On a gearbox's output shaft, a ring keeps the gear wheel and the inner ball bearing apart and carries the wheel's thrust.

- Shaft at this place: 30.007 mm, running at 26 rpm in oil.
- On one side, the wheel's hub: 56 mm across, bore 36 mm with a 0.5 mm chamfer and a keyway 10 mm wide and 3.3 mm deep.
- On the other, 5 mm away, the bearing's inner ring: bore 30 mm, outside about 40 mm. The ring mustn't touch the cage or outer ring, which begin just outside that.
- Thrust: 1.84 kN.
- The shaft is pushed through it in assembly, 5,000 times a year.

The hub's bore is larger than the shaft here, so the ring touches the wheel only outside 37 mm. With an outside of 40 mm it has a contact band of about 166 mm² beside the keyway, and 1.84 kN gives 11 MPa. Going wider would gain nothing at the bearing, whose inner ring ends at about 40 mm.

C45 tube is a cheap start: little has to be bored out, and the steel needs no hardening at this pressure. The ring is turned and parted to 5 mm. Its two faces must be parallel, or they would tilt the bearing's inner ring.

The bore is 30.2 mm, which slides over the shaft freely, and has 0.5 mm chamfers at both ends to help it on.

The part in build123d (millimetres):

```python
"""Spacer."""

from collections import namedtuple
from build123d import *

Gear = namedtuple("Gear", "teeth module helix shift width")  # helix: + is right-handed
Wheel = namedtuple("Wheel", "gear bore hub_d hub_from hub_to key web", defaults=[0])  # the hub's ends count from the middle of the teeth
Key = namedtuple("Key", "width height length in_shaft in_hub")  # DIN 6885 A
Bearing = namedtuple("Bearing", "bore outside width cup", defaults=[0])  # cup: the width of a taper roller bearing's outer ring
B6206 = Bearing(30, 62, 16)
KEY_3 = Key(10, 8, 36, 5, 3.3)
EDGE = 0.5
SHIFT = 0.3
WHEEL_3 = Wheel(Gear(58, 1.75, -15, -SHIFT, 42), 36, 56, -21, 21, KEY_3, web=16)
MESH_3_AT = 77
B6206_AT = 103
SPACER = Bearing(B6206.bore, 40, B6206_AT - MESH_3_AT - WHEEL_3.hub_to)


def bore_contour(d, z0, z1):
    return [(d / 2 + EDGE, z0), (d / 2, z0 + EDGE), (d / 2, z1 - EDGE), (d / 2 + EDGE, z1)]


def spacer_bore(spacer):
    return bore_contour(spacer.bore + 0.2, 0, spacer.width)


spacer = SPACER
points = [*spacer_bore(spacer), (spacer.outside / 2, spacer.width), (spacer.outside / 2, 0)]

with BuildPart() as part:
    with BuildSketch(Plane.XZ):
        Polygon(*points, align=None)
    revolve(axis=Axis.Z)

result = part.part
```
